Guide and seal a 12.58 mm chromed rod where it leaves a 10 bar air cylinder. The part goes in from the cylinder side and comes to rest on the bore's floor, which is the datum. From there a 25.4 mm seat runs 7.4 mm forward and opens into a 41.3 mm recess. A yoke on the rod comes back to 10.9 mm ahead of the floor. On the cylinder side, a piston with a cup 31 mm wide and 6 mm deep comes down onto the floor.

It must hold a block V rod seal, 12.7 by 19.05 by 3.2 mm, with a 1.3 mm back-up ring; neither may be folded to get it in. The rod can press sideways with about 350 N. The air is clean and oiled, but chips can reach the recess. 500 a year.

Air pressure pushes the bushing forward with about 380 N, so a 30 mm flange on the bore's floor takes it. A retaining ring in a groove beyond the seat only stops it sliding back. The flange is 5.5 mm thick to stay inside the piston's cup, and the nose is 10.5 mm long, 0.4 mm short of the yoke.

The seal's gland is open at the nose, so seal and back-up ring go straight in. A washer and an internal retaining ring then close it. Behind the gland is the bearing land, about 6.9 mm long, where the seal keeps chips away and the oiled air reaches it. The side load there is 350 / (12.7 × 6.9) = 4 MPa.

That is light enough for 6061-T6, hardcoated and polished. Bore, outside and grooves are turned in one chucking, so they run true. An O-ring groove on the outside seals the seat.

The model, in build123d:

```python
"""Rod bushing. z = 0 is the end of the nose and z points into the cylinder; the bore's floor lies at z = 10.5."""

from build123d import *

IN = 25.4
EDGE = 0.3  # break at the mouth and at the front of the bearing land
LEAD = 0.4  # chamfer outside on both ends, and on the bore's edge at the cylinder side
SEAL_LEAD = 1.0
O_GROOVE_W = 2.4
O_GLAND = 1.38
COAT_PLAY = 0.12  # off a shaft, for its coat and that of its bore
BORE_FLOOR_Y = IN
SEAT_D = IN  # bushing seat
RECESS_DEPTH = 18
ROD_BORE = IN / 2
BUSHING_D, BUSHING_NOSE, FLANGE_D, FLANGE_L = SEAT_D - COAT_PLAY, 10.5, 30, 5.5
BUSHING_L = BUSHING_NOSE + FLANGE_L
BUSHING_Y = BORE_FLOOR_Y - BUSHING_NOSE
CLIP_GROOVE_D = 0.94 * IN
CLIP_GROOVE_W = 0.046 * IN
CLIP_PLAY = 0.15  # lets the ring seat whatever the wall and its coat measure
CLIP_GROOVE_Z = RECESS_DEPTH - BUSHING_Y - CLIP_GROOVE_W - CLIP_PLAY
BUSHING_GROOVE_Z, BUSHING_GROOVE_D = 5.2, SEAT_D - 2 * O_GLAND
MOUTH_D = 20
GLAND_CLIP_Z = 1.5
GLAND_CLIP_D = 21
GLAND_CLIP_W = 1.1
WASHER_T = 1
WASHER_Z = GLAND_CLIP_Z + GLAND_CLIP_W
GLAND_Z, GLAND_W, GLAND_D = WASHER_Z + WASHER_T, 4.8, 0.75 * IN


def band(inner_d, outer_d, z, length, mode=Mode.ADD):
    """A rectangle in the half section of a round piece."""
    with Locations((inner_d / 2, z)):
        Rectangle((outer_d - inner_d) / 2, length, align=Align.MIN, mode=mode)


def bushing_bore():
    """Diameters and depths from the nose: mouth, seal lead-in, gland and bearing land."""
    floor = GLAND_Z + GLAND_W
    return [(MOUTH_D + 2 * EDGE, 0), (MOUTH_D, EDGE), (MOUTH_D, GLAND_Z), (GLAND_D, GLAND_Z + SEAL_LEAD), (GLAND_D, floor),
            (ROD_BORE + 2 * EDGE, floor), (ROD_BORE, floor + EDGE)]


with BuildPart() as bushing:
    with BuildSketch(Plane.XZ) as section:
        band(ROD_BORE, BUSHING_D, 0, BUSHING_NOSE)
        band(ROD_BORE, FLANGE_D, BUSHING_NOSE, FLANGE_L)
        ends = section.vertices().group_by(Axis.Y)
        chamfer(ends[0] + ends[-1], LEAD)
        band(CLIP_GROOVE_D, SEAT_D, CLIP_GROOVE_Z, CLIP_GROOVE_W, Mode.SUBTRACT)
        band(BUSHING_GROOVE_D, SEAT_D, BUSHING_GROOVE_Z, O_GROOVE_W, Mode.SUBTRACT)
        Polygon((0, 0), *[(d / 2, z) for d, z in bushing_bore()], (0, BUSHING_L), align=None, mode=Mode.SUBTRACT)
        band(0, GLAND_CLIP_D, GLAND_CLIP_Z, GLAND_CLIP_W, Mode.SUBTRACT)
    revolve(axis=Axis.Z)

result = bushing.part
```
